Fingers must be kept out of the rope winch beside the working space of our hand press. I need a cover for its drum and its open-topped worm housing.

From the drum's axis, x points to the work, y back and z up; y 0 is mid-press. The drum's flanges, 87 mm across, lie at y -18 to 13 and show through a plate 130 mm wide, with its face at x 37.5 and its edges at z -43 and 53. Screw heads stand 2.75 mm proud of it at y ±32, z -31 and 17. The rope leaves downward at x 37.5; plate and housing are open below. The housing ends at x -49.8, y ±50.8 and z 52; its back has M4 holes at y -30 and 0, z 43. A 12 mm crank shaft leaves there at y 31, z 36, and its arm turns beyond x -58.

Stay inside x 52, to save working width, and above z -43, where the bed stops; its highest pinned place is z -53. Damp rooms; 1,500 a year.

One ABS moulding, 2 mm thick, covers the drum, closes the housing's top and carries its own fixing tab. It can't rust.

Over the plate it is a shallow pan, 106 mm wide, that clears the screw heads. A bulge of 50.5 mm radius stands 5 mm off the drum's flanges and reaches 51.2 mm from the axis at its foot. The underside is open for the rope, and there the cover alone can't keep fingers out: the bulge leaves 11.7 mm in front of the plate, the plate's opening adds to it, and a finger would reach the rope where it winds onto the drum. So the housing's designer is asked for a floor of 2 mm steel sheet under housing and bulge, out to x 51 and with its top at z -45. That is 1.5 mm below the drum's flanges and 3 mm below the cover. The floor has a slot for the rope, 6 mm wide at x 37.5 and from y -18 to 4, and a tab turned up on each side for an M4 screw into the housing, which needs a tapped hole there. The winch must not be used without this floor. The pinned bed stays 6 mm below it, but a bed cranked on to its stop would bend it up toward the drum. So a strip 1.5 mm thick is welded on top of the floor at each side, beyond y ±30, under the plate's lower edge. The bed then stops about 4 mm below the plate's edge, on the floor with the plate behind it, and keeps all its pinned places.

A flat lid covers the housing. Behind it a tab, 44 mm wide at its tip, hangs down 18 mm for two M4 screws. It is centred on y -15, which keeps it 18 mm clear of the crank shaft.

The cover is drawn upward off its core, so its sides have 1 degree of draft. The tab's two edges have it too, as they would scuff if they stood upright; each is 0.3 mm further in at the lid than at the tip. The open edge facing the plate leans 3 degrees, so that the mould's halves close there without rubbing; this leaves a 5 mm gap at the bottom. The screw holes lie across the draw. Drilling them in a jig saves a slide.

The model, in build123d:

```python
"""Winch cover."""

import math
from build123d import *

UP = (Align.CENTER, Align.CENTER, Align.MIN)
NX = (-1, 0, 0)
SIDES = (-1, 1)
DRAFT = math.tan(math.radians(1))
SHUT_OFF = math.tan(math.radians(3))  # where a mould's cavity shuts on its core
CLEARANCE = {4: 4.5, 5: 5.5, 6: 6.6, 8: 9, 10: 11}  # ISO 273 holes for metric screws


def inch(size):
    """A size of inch stock, in mm."""
    return round(25.4 * size, 3)


THIN = 4.76
WINCH_Z0, WINCH_H, WINCH_FACE = 1285, 96, -274.5
HOUSING_X = inch(3.25)
HOUSING_MID = WINCH_FACE - THIN - HOUSING_X / 2
HOUSING_BACK = HOUSING_MID - HOUSING_X / 2
HOOD_TAB_Y = -15
HOOD_SCREWS = [(HOOD_TAB_Y + s * 15, 1371) for s in SIDES]
HOOD_WALL, HOOD_PROUD, HOOD_HALF, HOOD_CORNER_R, HOOD_EDGE_R, BULGE_R, BULGE_HALF = 2, 7.5, 53, 5, 3.2, 50.5, 22.5
HOOD_TAB, HOOD_TAB_W, HOOD_TAB_LEAN, LID_HALF, LID_CORNER = 18, 44, 0.2, 48, 8
DRUM_X = -312
DRUM_Z = 1328
HOOD_FACE, HOOD_BACK = WINCH_FACE - DRUM_X, HOUSING_BACK - DRUM_X  # from the drum's axis
HOOD_DROP, HOOD_TOP = DRUM_Z - WINCH_Z0 - 1, WINCH_Z0 + WINCH_H - DRUM_Z
HOOD_EDGE = Plane((HOOD_FACE, 0, HOOD_TOP), z_dir=(1, 0, SHUT_OFF))  # its open back, which the mould's parting follows


def both_sides(edge):
    """The corners of a symmetric outline from those of its right side, bottom to top."""
    return [*edge, *((-u, v) for u, v in reversed(edge) if u)]


def outline(corners, mode=Mode.ADD):
    """A polygon in the open sketch, whichever way round its corners are listed."""
    area = sum(a[0] * b[1] - b[0] * a[1] for a, b in zip(corners, [*corners[1:], corners[0]]))
    Polygon(*(corners if area > 0 else corners[::-1]), align=None, mode=mode)


def patch(u0, u1, v0, v1, mode=Mode.ADD):
    """A rectangle in the open sketch, by its edges."""
    outline([(u0, v0), (u1, v0), (u1, v1), (u0, v1)], mode)


def corners_at(sketch, places):
    return [v for v in sketch.vertices() if any(math.dist((v.X, v.Y), p) < 0.01 for p in places)]


def inside_edges(part):
    """The edges at which a part has a sharp inside corner."""
    normals = {}
    for face in part.faces():
        for edge in face.edges():
            normals.setdefault(edge, []).append(face.normal_at(edge @ 0.5))
    return ShapeList(edge for edge, n in normals.items() if n[0].get_angle(n[-1]) > 30 and part.is_inside(edge @ 0.5 + (n[0] - n[-1]) / 50))


def drill(at, along, d, depth, point=True):
    """A drilled hole in the open part; without its point it is flat-bottomed."""
    with Locations(Plane(at, z_dir=along)):
        Cylinder(d / 2, depth, align=UP, mode=Mode.SUBTRACT)
        if point:
            with Locations((0, 0, depth)):
                Cone(d / 2, 0, 0.3 * d, align=UP, mode=Mode.SUBTRACT)


def hood(r, half, drop, wall):
    """A round-topped block about y that widens downward by the mould's draft, or, less a wall, the room in it."""
    r, half = r - wall, half - wall
    with BuildPart(mode=Mode.PRIVATE) as block:
        with BuildSketch(Plane.XZ):
            with BuildLine():
                crown = CenterArc((0, 0), r, 1, 178)
                flare = (crown @ 0).X + DRAFT * (drop + (crown @ 0).Y)
                Polyline(crown @ 1, (-flare, -drop), (flare, -drop), crown @ 0)
            make_face()
        extrude(amount=2 * half, both=True)
        with BuildSketch(Plane.YZ):
            outline(both_sides([(half + DRAFT * drop, -drop), (half - DRAFT * 2 * r, 2 * r)]))
        extrude(amount=2 * r, both=True, mode=Mode.INTERSECT)
        fillet([e for e in block.edges() if abs(e.center().Y) > half / 2 and e.center().Z > 1 - drop], HOOD_EDGE_R - wall)
    return block.part


def winch_hood(wall):
    """The hood's outer form, or, less its wall, the room in it."""
    with BuildPart(mode=Mode.PRIVATE) as form:
        with BuildSketch(Plane.XY.offset(-HOOD_DROP)):
            RectangleRounded(2 * (HOOD_FACE + HOOD_PROUD - wall), 2 * (HOOD_HALF - wall), HOOD_CORNER_R - wall)
        extrude(amount=HOOD_DROP + HOOD_TOP + HOOD_WALL - wall, taper=1)
        fillet(form.edges().group_by(Axis.Z)[-1], HOOD_EDGE_R - wall)
        add(hood(BULGE_R, BULGE_HALF, HOOD_DROP, wall))
        fillet(inside_edges(form.part), (HOOD_WALL + wall) / 2)
    return form.part


def winch_cover_moulding():
    """Measured from the drum's axis; it is drawn upward off its core."""
    root, back, top, tip = HOOD_BACK + 1.5 * HOOD_WALL, HOOD_BACK - HOOD_WALL, HOOD_TOP + HOOD_WALL, HOOD_TOP - HOOD_TAB
    with BuildPart() as cover:
        add(winch_hood(0))
        add(winch_hood(HOOD_WALL), mode=Mode.SUBTRACT)
        split(bisect_by=HOOD_EDGE, keep=Keep.TOP)
        with BuildSketch(Plane.XY.offset(HOOD_TOP)) as lid:  # over the worm
            patch(root, HOOD_FACE + 1, -LID_HALF, LID_HALF)
            fillet(lid.vertices().group_by(Axis.X)[0], LID_CORNER)
        extrude(amount=HOOD_WALL)
        with BuildPart(mode=Mode.PRIVATE) as tab:  # takes the screws
            with BuildSketch(Plane.XZ) as side:
                outline([(root, top), (back + HOOD_TAB_LEAN, top), (back, tip), (HOOD_BACK - HOOD_TAB_LEAN, tip), (HOOD_BACK, HOOD_TOP), (root, HOOD_TOP)])
                fillet(corners_at(side, [(back + HOOD_TAB_LEAN, top)]), HOOD_EDGE_R)
                fillet(corners_at(side, [(HOOD_BACK, HOOD_TOP)]), HOOD_WALL / 2)
            extrude(amount=HOOD_TAB_W, both=True)
            with BuildSketch(Plane.YZ):  # draft for its two edges; it has its full width at the tip
                outline(both_sides([(HOOD_TAB_W / 2 + DRAFT * tip, 0), (HOOD_TAB_W / 2 - DRAFT * tip, 2 * tip)]))
            extrude(amount=2 * HOOD_HALF, both=True, mode=Mode.INTERSECT)
        with Locations((0, HOOD_TAB_Y, 0)):
            add(tab.part)
        fillet(inside_edges(cover.part).group_by(Axis.X)[0], HOOD_WALL / 2)
    return cover.part


with BuildPart() as cover:
    add(winch_cover_moulding())
    for y, z in HOOD_SCREWS:
        drill((HOOD_BACK, y, z - DRUM_Z), NX, CLEARANCE[4], HOOD_WALL)

result = cover.part
```
